Under a robot's wrist a suction cup hangs from a servo's horn by a small open cage, and this is the cage's lower floor, to which the cup's stem is fastened. Centred on the turning axis, the stem has a 12 mm hexagon below and an M5 stud 5.5 mm long that takes a thin nut 2.5 mm high on top, and four spacers, 7 mm across and 8 mm long, stand on a 21 mm square, each with an M3 screw from below. A blocked arm pushes the stem up with 27 N, or sideways with 18 N at the cup's lip, 20 mm below the floor. The yearly need is 2,000, for indoor use.

The floor only has to join one stud to four screws, so it is a square of 5052 sheet, cut by laser, tumbled and anodised, with no threads.

It is 29 mm square. That puts the screws 4 mm from the edge, so each 7 mm spacer stands wholly on the plate. The stem's hole is 5.2 mm, close to the M5 stud, to keep the cup on the turning axis. The others are 3.4 mm.

With 2 mm of thickness the stud still stands 3.5 mm above the plate, enough for the 2.5 mm nut. The upward push bends the plate across the middle with about 27 x 21 / 4 = 142 N mm. On the 23.8 mm left beside the stem's hole that is 9 MPa. The sideways push gives 18 x 20 / 2 = 180 N mm, or 11 MPa. Thinner sheet would also hold, but 2 mm keeps the stem's seat stiff.

The model, in CadQuery:

```python
"""Cage bottom plate."""

import cadquery as cq

THICK = 2
M3_FREE = 3.4
CAGE_S = 29
CAGE_PITCH = 21

plate = (
    cq.Workplane("XY")
    .rect(CAGE_S, CAGE_S)
    .extrude(THICK)
    .edges("|Z")
    .fillet(4)
)
plate = plate.cut(cq.Workplane("XY").circle(5.2 / 2).extrude(THICK))
plate = plate.cut(
    cq.Workplane("XY")
    .rarray(CAGE_PITCH, CAGE_PITCH, 2, 2)
    .circle(M3_FREE / 2)
    .extrude(THICK)
)

result = plate
```
